- An oil seal runs on this part where a robot's forearm rolls in its housing. The forearm is cast aluminium, too soft for a seal lip.
- Datum: the free end face of the forearm's hub, z = 0.
- Hub: 110.00 mm across, from z = 0 to a shoulder at z = 25.
- Bearing ring: clamped against the hub's end at z = 0 and wider than the hub. It must seat on the hub alone.
- Seal: 115 x 130 x 12, type A to DIN 3760, from z = 4 to z = 16. It is pushed on over the end at z = 0.
- Motion: ±155° at up to 420°/s, grease inside, welding dust outside.
- The part must turn with the hub and let no grease pass beneath it.
- Quantity: 800 a year.

The seal asks for a hard, ground land 115 mm across, and the hub is 110 mm, so what remains is a ring with a wall of 2.5 mm. I turn it from 42CrMo4 tube, harden it to about 55 HRC and grind both bore and land. At 420°/s the lip slides at only 0.42 m/s, so dust under the lip is the danger, not heat.

The bore is 109.92 mm, a shrink fit of 0.08 mm. It holds the sleeve and closes the grease path without screws or a cord. Warming the ring by 65 K just clears the hub, so about 120 K gives time to place it. In service the aluminium hub grows more than the steel, and the fit tightens.

The sleeve runs from z = 1 to the shoulder at z = 25. The 1 mm gap leaves the bearing ring to seat on the hub alone. Chamfers of 0.8 mm ease the seal on.

The model, in build123d:

```python
"""Seal sleeve. The hardened and ground land of the forearm's seal, to DIN 3760.

The end face of the hub, z = 0 in the brief, lies at z = 178 here.
"""

import math
from build123d import *

Z = Vector(0, 0, 1)
LEAD_IN = 0.6
TUBE_ROOT = 203
ROLL_SEAT = 178
ROLL_HUB_D = 110
ROLL_SLEEVE_D = 115


def outline(corners):
    """A face through corners (x, y), rounded corners (x, y, radius) and circles that it wraps."""
    spots, count = [Vector(*c[:2]) for c in corners], len(corners)
    hand = 1 if sum(spots[k - 1].cross(spots[k]).Z for k in range(count)) >= 0 else -1
    radii = [hand * c[3] if len(c) > 3 else 0 for c in corners]
    sides, runs, edges = [], [], []
    for k in range(count):
        span, step = spots[(k + 1) % count] - spots[k], radii[(k + 1) % count] - radii[k]
        way = span.normalized().rotate(Axis.Z, -math.degrees(math.asin(step / span.length)))
        sides.append((spots[k] - Z.cross(way) * radii[k], spots[k] + span - Z.cross(way) * (radii[k] + step), way))
    for k, corner in enumerate(corners):
        back, on = -sides[k - 1][2], sides[k][2]
        half, inward = math.radians(back.get_angle(on)) / 2, back + on
        if radii[k]:
            runs.append([sides[k - 1][1], spots[k] - inward.normalized() * corner[3], sides[k][0]])
        elif len(corner) > 2 and corner[2]:
            reach, rise = corner[2] / math.tan(half), corner[2] / math.sin(half) - corner[2]
            runs.append([spots[k] + back * reach, spots[k] + inward.normalized() * rise, spots[k] + on * reach])
        else:
            runs.append([spots[k]])
    for run, after in zip(runs, runs[1:] + runs[:1]):
        if len(run) == 3:
            edges.append(Edge.make_three_point_arc(*run))
        if (after[0] - run[-1]).length > 1e-6:
            edges.append(Edge.make_line(run[-1], after[0]))
    face = Face(Wire(edges))
    return face if face.normal_at().Z > 0 else outline(corners[::-1])


def stepped(bore, start, *steps):
    """Corners of a turned piece: its bore, its lower end, and each diameter with the height where it ends."""
    heights = [start, *(end for _, end in steps)]
    return [(bore / 2, start), *((d / 2, z) for (d, _), pair in zip(steps, zip(heights, heights[1:])) for z in pair), (bore / 2, heights[-1])]


def bevelled(corners, size=LEAD_IN):
    """Chamfers each outer corner of a turned profile that runs anticlockwise."""
    spots, result = [Vector(*c[:2]) for c in corners], []
    for before, here, after in zip(spots[-1:] + spots, spots, spots[1:] + spots):
        outer = here.X > 0 and (here - before).cross(after - here).Z > 0
        result += [here + (other - here).normalized() * size for other in (before, after)] if outer else [here]
    return [(p.X, p.Y) for p in result]


def revolved(profile, plane=Plane.XY, mode=Mode.ADD, arc=360):
    """Revolves corners (radius, height) about the plane's normal."""
    section = Plane(plane.origin, x_dir=plane.x_dir, z_dir=-plane.y_dir) * outline(profile)
    return revolve(section, Axis(plane.origin, plane.z_dir), arc, mode=mode)


SLEEVE_BORE = ROLL_HUB_D - 0.08  # shrunk on
SEAL_SLEEVE = bevelled(stepped(SLEEVE_BORE, ROLL_SEAT + 1, (ROLL_SLEEVE_D, TUBE_ROOT)), 0.8)

with BuildPart() as sleeve:
    revolved(SEAL_SLEEVE)

result = sleeve.part
```
